A toy excavator's boom pivots in a bracket on the deck, made of two halves; design the right one, 60,000 a year. Positions are ahead of the turning axis, above the floor, and out from the seam. The boom is 16.6 mm wide with a round foot of 17.5 mm radius. It turns 31° on 6 mm stub axles at 3.5 mm ahead and 28.5 mm up, which end 12.7 mm out. Its cylinder's rod has a head 8 mm wide, with a 5 mm cross pin 41 mm ahead and 5.5 mm up that ends 8.6 mm out. The rod presses with 71 N at worst, shared by both halves.

The floor offers a slot 13.96 x 1.56 mm, centred 5 mm ahead and 12.75 mm out. It also has two upright hooks, 6 mm wide and 1.3 mm thick, at 8.5 mm behind and 20.8 mm ahead; their barbs point outward, 11.8 mm out and 9.55 mm up. The left half has 3.08 mm pegs at 0 and 12 mm ahead, 6 mm up. A step begins 15.2 mm out. The engine body's front wall stands 16 mm behind the turning axis.

The rod pushes down at the nose while the boom's foot is pushed up. The two forces largely cancel, but they stand up to 44 mm apart and tip the bracket forward with 71 x 44 = 3120 N mm. The nose leans on the floor, and the hooks hold the rear down. If the rear hooks, 50 mm behind the nose's foot, did it alone, each would take 3120 / 50 / 2 = 31 N. This pulls 1.2 mm beside the hook's middle: 31 / (6 x 1.3) + 31 x 1.2 x 6 / (6 x 1.3²) = 26 MPa, and ABS yields at about 40 MPa, so they hold. I make it one ABS moulding with 1.5 mm walls: a round-topped side box, 13.5 mm deep, with a lower nose in front that carries the rod's pin. A gusset ties the nose to the side wall.

The boom's opening is 8.6 mm deep from the seam, 0.3 mm more than the boom. A boss round the 6.25 mm hole gives the stub axle about 3.5 mm of bearing: 35.5 / (6 x 3.5) = 1.7 MPa.

A tenon, 14 mm long, presses into the floor's slot and places the bracket. Two ledges inside the wall, ramped below, push the floor's hooks aside and then sit under their barbs. A thumb seats it, and no fastener shows. All openings face the seam, so the mould needs no slides.

The model, in build123d:

```python
"""Right bracket: X ahead of the turning axis, Y up from the floor, Z out from the seam."""

import math
from build123d import *

WALL = 1.5
DRAFT, RIB_DRAFT = 1.0, 0.75  # degrees: the pin's cup and the sockets' deep ends; walls, hollows and bosses
PEG = 3.0
PEG_LENGTH = 3.6
PEG_GRIP = 3
BOSS_WALL = 1.2
FIN = 1.0
TIGHT = 0.08
PLAY = 0.25  # a running pin is this much smaller than its hole
SIDE_PLAY = 0.3
LEAD = 0.3  # lead-in chamfers
BODY_FRONT = -16
TRUNNION = 5
HEAD_HALF = 4
BOOM_FOOT, BOOM_ROD_END = (3.5, 28.5), (41, 5.5)  # on the deck
ARM_HALF = 8.3
LUG_R = 6.3
HEEL_R = 5.5
CUP_RIB_ANGLE = 70
FOOT_STUB = 6
RIVET_HIGH = 0.4
BRACKET_HALF, NOSE_HALF, NOSE_CUP_OUT = 13.5, 9.5, 12
BRACKET = [(BODY_FRONT + 0.2, 0), (30.5, 0), (30.5, 3), (12, 39, 22), (BODY_FRONT + 0.2, 42, 11)]
BRACKET_NOSE = [(24, 0), (46.5, 0, 5), (46.5, 11, 5.4), (24, 11)]
BRACKET_MOUTH = [(-20, 33.5), (-10, 33.5), (20, 13), (36, 13), (36, 50), (-20, 50)]  # the boom swings here
NOSE_NOTCH, NOSE_ROOM = (36.5, 50, -1, 14), (27, 35, 1.5, 9.5)  # and the rod's head here
NOSE_GUSSET = [(25.7, 0.5), (30, 0.5), (30, 3), (25.7, 11)]  # ties the nose to the side wall
VENTS, VENT_FIRST, VENT_PITCH, VENT_SIZE = 5, (11, 8.5), 2.3, (1.1, 8)
BRACKET_BEAD, BRACKET_BEAD_RUN = (0.9, 2.5), (9, 32, 6, 42)  # along the front edge
BRACKET_PEGS, BRACKET_TENON_AT, BRACKET_TENON = [(0, 6), (12, 6)], 5, 14
BRACKET_HOOKS = (-8.5, 20.8)
BRACKET_HOOK = 6
BRACKET_BARB = 0.7
BRACKET_LEDGE = (6.8, 9.4)
FOOT_R = 17.5
BEAD_HIGH = 0.6
ALONG = Plane.YZ  # for the ledges, which run along X


def polar(length, angle, start=(0, 0)):
    return (start[0] + length * math.cos(math.radians(angle)), start[1] + length * math.sin(math.radians(angle)))


def lean(height, angle=DRAFT):
    """How far a drafted wall leans in over its height."""
    return abs(height) * math.tan(math.radians(angle))


def path(corners, closed=False):
    """Lines through corners (x, y), with an arc at each corner (x, y, radius)."""
    spots, runs = [Vector(*c[:2]) for c in corners], []
    for k, (corner, here) in enumerate(zip(corners, spots)):
        if len(corner) < 3 or corner[2] <= 0:
            runs.append((here, None, here))
            continue
        back, on = (spots[k - 1] - here).normalized(), (spots[(k + 1) % len(spots)] - here).normalized()
        half, radius = math.acos(back.dot(on)) / 2, corner[2]
        crown = here + (back + on).normalized() * (radius / math.sin(half) - radius)
        runs.append((here + back * (radius / math.tan(half)), crown, here + on * (radius / math.tan(half))))
    edges = []
    for run, after in zip(runs, runs[1:] + [runs[0] if closed else None]):
        if run[1] is not None:
            edges.append(Edge.make_three_point_arc(*run))
        if after and (after[0] - run[2]).length > 1e-6:
            edges.append(Edge.make_line(run[2], after[0]))
    return Wire(edges)


def anticlockwise(corners):
    area = sum(a[0] * b[1] - a[1] * b[0] for a, b in zip(corners, corners[1:] + corners[:1]))
    return corners if area > 0 else corners[::-1]


def sketch(shape):
    return Face(path(anticlockwise(shape), True)) if isinstance(shape, list) else shape


def circle(d, at=(0, 0)):
    return Face(Wire.make_circle(d / 2, Plane((*at, 0))))


def rect(x0, x1, y0, y1, r=0):
    return [(x0, y0, r), (x1, y0, r), (x1, y1, r), (x0, y1, r)]


def around(at, wide, high, r=0):
    return rect(at[0] - wide / 2, at[0] + wide / 2, at[1] - high / 2, at[1] + high / 2, r)


def flipped(corners):
    return [(-c[0], *c[1:]) for c in reversed(corners)]


def both_sides(right_half):
    return right_half + flipped(right_half)


def inset(corners, by):
    """The same outline, drawn further in."""
    corners, moved = anticlockwise(corners), []
    for before, corner, after in zip(corners[-1:] + corners, corners, corners[1:] + corners[:1]):
        here = Vector(*corner[:2])
        come, go = (here - Vector(*before[:2])).normalized(), (Vector(*after[:2]) - here).normalized()
        spot = here + Vector(-come.Y - go.Y, come.X + go.X) * (by / (1 + come.dot(go)))
        radius = corner[2] - math.copysign(1, come.cross(go).Z) * by if len(corner) > 2 and corner[2] else 0
        moved.append((spot.X, spot.Y, radius if radius > 0.35 else 0))
    return moved


def hexagon(across, at=(0, 0)):
    return [polar(across / math.sqrt(3), 30 + 60 * k, at) for k in range(6)]


def prism(shape, start, end, angle=DRAFT, plane=Plane.XY):
    """A sketch extruded from one level of a plane to another, narrowing by the draft on its way."""
    base = plane.offset(start)
    pull = base.z_dir * math.copysign(1, end - start)
    with BuildPart() as feature:
        extrude(base * sketch(shape), amount=abs(end - start), dir=pull)
        if angle:
            draft(feature.faces().filter_by(lambda f: abs(f.normal_at().dot(pull)) < 0.5), Plane(base.origin, z_dir=pull), angle)
    return feature.part


def pad(shape, start, end, angle=DRAFT, plane=Plane.XY):
    add(prism(shape, start, end, angle, plane))


def pocket(shape, start, end, angle=DRAFT, plane=Plane.XY):
    add(prism(shape, start, end, angle, plane), mode=Mode.SUBTRACT)


def turned(profile, at=(0, 0), plane=Plane.XY):
    """A profile of (radius, level) revolved about the plane's normal."""
    with BuildPart() as feature:
        revolve(Plane.XZ * sketch(profile), Axis.Z)
    return plane.location * Pos(*at) * feature.part


def peg(d, at, start, end, plane=Plane.XY, angle=0):
    """A pin with a lead-in at its tip."""
    neck, tip = end - math.copysign(LEAD, end - start), d / 2 - lean(end - start, angle)
    add(turned([(0, start), (d / 2, start), (tip, neck), (tip - LEAD, end), (0, end)], at, plane))


def hole(d, at, start, end, plane=Plane.XY, lead=LEAD, angle=0):
    """A hole with a lead-in at its mouth."""
    neck = start + math.copysign(lead, end - start)
    mouth = [(d / 2 + lead, start), (d / 2, neck)] if lead else [(d / 2, start)]
    add(turned([(0, start), *mouth, (d / 2 - lean(end - start, angle), end), (0, end)], at, plane), mode=Mode.SUBTRACT)


def socket(d, at, start, end, plane=Plane.XY):
    """A six-sided hole for a round peg, which it grips along six lines. It is drafted beyond the peg's reach."""
    deep = abs(end - start) > PEG_GRIP + 1.5
    grip = start + math.copysign(PEG_GRIP, end - start) if deep else end
    pocket(hexagon(d, at), start, grip, 0, plane)
    if deep:
        pocket(hexagon(d, at), grip, end, DRAFT, plane)


def boss(d, at, root, tip, plane=Plane.XY):
    """The drafted wall round a hole of diameter d."""
    pad(circle(d + 2 * BOSS_WALL, at), tip, root, -RIB_DRAFT, plane)


def dowels(places, root, pegs):
    """Posts from a wall to the seam, with pegs on one half and sockets in the other."""
    way = math.copysign(1, root)
    for at in places:
        if pegs:  # a slim post with two fins for a shoulder
            pad(circle(PEG + 0.3, at), 0, root, -RIB_DRAFT)
            pad(around(at, PEG + 2 * BOSS_WALL, FIN), 0, root, -RIB_DRAFT)
            peg(PEG + TIGHT, at, 0, -way * (PEG_GRIP + LEAD))
        else:
            boss(PEG, at, root, 0)
            socket(PEG, at, 0, root - way * 0.5)


def level_edges(part, level):
    return part.edges().filter_by(lambda e: abs(e.bounding_box().min.Z - level) < 1e-3 and abs(e.bounding_box().max.Z - level) < 1e-3)


HOOK_FACE = BRACKET_HALF - WALL - BRACKET_BARB - 0.2  # of the floor's hooks, inside the bracket
ARM_CLEAR = ARM_HALF + SIDE_PLAY  # the inner faces beside the boom
HEEL_IN = HEAD_HALF + SIDE_PLAY
BRACKET_INSIDE = BRACKET_HALF - WALL


def bearing_cup(at, r, rim, out, pin_end):
    """A round boss with a blind seat for a trunnion."""
    add(turned([(0, rim), (r, rim), (r - lean(out - rim), out, 0.7), (0, out)], at))
    if r >= LUG_R:
        hole(TRUNNION - 1, at, rim, pin_end + 0.7, lead=0, angle=RIB_DRAFT)  # room for the gate mark on the trunnion's end
    hole(TRUNNION + PLAY + 0.05, at, rim, pin_end + SIDE_PLAY / 2, lead=0.2, angle=RIB_DRAFT)
    add(Pos(*at) * Rot(Z=CUP_RIB_ANGLE) * prism(around((0, 0), 2 * r - 2, BOSS_WALL), out - 0.3, out + RIVET_HIGH, 10))


pegs = False

vent = prism(around(VENT_FIRST, *VENT_SIZE), BRACKET_HALF - 0.2, BRACKET_HALF + RIVET_HIGH, 10)
(low, high), lip = BRACKET_LEDGE, HOOK_FACE + 0.1
ledge = [(low, BRACKET_INSIDE + 0.1), (high, BRACKET_INSIDE + 0.1), (high, lip), (high - 1, lip), (low, BRACKET_INSIDE - 0.2)]  # ramped below
tenon = prism(both_sides([(BRACKET_TENON / 2, -PEG_LENGTH, 0.6), (BRACKET_TENON / 2, 1)]), BRACKET_INSIDE, BRACKET_HALF, 0)
outer, inner = (inset([BRACKET[0], *BRACKET[2:]], by) for by in BRACKET_BEAD)
bead = prism(outer, BRACKET_HALF - 0.1, BRACKET_HALF + BEAD_HIGH, 0) - prism(inner, BRACKET_INSIDE, 2 * BRACKET_HALF, 0)
with BuildPart() as shell:
    pad(BRACKET, 0, BRACKET_HALF, RIB_DRAFT)
    fillet([e for e in level_edges(shell.part, BRACKET_HALF) if e.center().Y > 1], 0.7)
    pad(BRACKET_NOSE, 0, NOSE_HALF, RIB_DRAFT)
    pocket(inset(BRACKET, WALL), 0, BRACKET_INSIDE, RIB_DRAFT)
    pocket(rect(*NOSE_ROOM), 0, NOSE_HALF - WALL, RIB_DRAFT)
    pad(NOSE_GUSSET, BRACKET_INSIDE + 0.5, NOSE_HALF - WALL, RIB_DRAFT)
    pocket(BRACKET_MOUTH, 0, ARM_CLEAR, RIB_DRAFT)
    pocket(circle(2 * (FOOT_R + SIDE_PLAY), BOOM_FOOT), 0, ARM_CLEAR, RIB_DRAFT)
    pocket(rect(*NOSE_NOTCH), 0, HEEL_IN, RIB_DRAFT)
    bearing_cup(BOOM_ROD_END, HEEL_R, HEEL_IN, NOSE_CUP_OUT, NOSE_CUP_OUT - 1.8)
    boss(FOOT_STUB + PLAY, BOOM_FOOT, BRACKET_INSIDE + 0.5, ARM_CLEAR)
    hole(FOOT_STUB + PLAY, BOOM_FOOT, ARM_CLEAR, BRACKET_HALF, angle=RIB_DRAFT)
    dowels(BRACKET_PEGS, BRACKET_INSIDE + 0.5, pegs)
    with Locations([(k * VENT_PITCH, 0) for k in range(VENTS)]):
        add(vent)
    add(bead & prism(rect(*BRACKET_BEAD_RUN), 0, 2 * BRACKET_HALF, 0))
    add(Pos(X=BRACKET_TENON_AT) * tenon)
    for x in BRACKET_HOOKS:  # an opening and a ledge for each hook of the floor
        ends = (x - BRACKET_HOOK / 2 - 0.4, x + BRACKET_HOOK / 2 + 0.4)
        pocket(rect(*ends, -1, WALL + 1), 0, BRACKET_INSIDE, RIB_DRAFT)
        pad(ledge, *ends, 0, ALONG)

result = shell.part
```
